Three joints of a crane arm, the two ends of its lifting cylinder and the boom's pivot, turn on 50 mm pins (49.94 mm actual), two bushes to a joint. The bushes are pressed from either side into 56 mm bores. The narrowest joint is an eye 70 mm thick and 76 mm across; the others are 145 mm wide, and the boom pivot's boss is only 70 mm across. Each side has at least 5.5 mm of space before the next steel face, which the bush must keep off. The worst load on a joint is 265 kN, shared by its two bushes, while the arm swings slowly through at most 100 degrees. Grease arrives through the pin, at the middle of the joint. Grit and water are everywhere. We need 240 a year.

Length is what carries the load here, and the 70 mm eye limits it. Two bushes of 34 mm fill the eye but for a 2 mm gap in the middle, where the grease comes in and spreads. The pressure is 265,000 / (2 × 50 × 34) = 78 MPa. That is just inside the 80 MPa I allow phosphor bronze at slow swing, so there is little in hand and greasing matters.

A flange 66 mm across and 5 mm thick takes side rubbing and keeps steel off steel within the 5.5 mm available. It stays inside the 76 mm eye and the 70 mm boss.

The bush is turned from bronze tube, 56.09 mm outside for the press fit. Pressing closes the bore by about 0.06 mm, so it is made 50.1 mm and ends with roughly 0.1 mm of play on the pin. The end that enters first is chamfered to start it straight.

The model, in build123d:

```python
"""Lift bush."""

from collections import namedtuple
from build123d import *

LIFT_PIN_D = 50
Bush = namedtuple("Bush", "seat length flange flange_t press")
BUSHES = {50: Bush(56, 24, 66, 5, 0.09), 40: Bush(48, 24, 58, 5, 0.08), 30: Bush(36, 19, 44, 4, 0.08), 25: Bush(30, 19, 36, 1.5, 0.07)}
LIFT_BUSH = BUSHES[LIFT_PIN_D]._replace(length=34)  # on the lift's three pins
RUN = 0.1


def half_section(*points):
    """Half of a round piece's section, from (diameter, z) points."""
    return Face(Wire.make_polygon([(d / 2, 0, z) for d, z in points]))


d = LIFT_PIN_D
b = LIFT_BUSH

b = b or BUSHES[d]
od, bore = b.seat + b.press, d + RUN
with BuildPart() as part:
    revolve(half_section((bore, 0.5 - b.flange_t), (bore + 1, -b.flange_t), (b.flange, -b.flange_t), (b.flange, 0), (od, 0), (od, b.length - 1),
                         (od - 1, b.length), (bore + 1, b.length), (bore, b.length - 0.5)), Axis.Z)

result = part.part
```
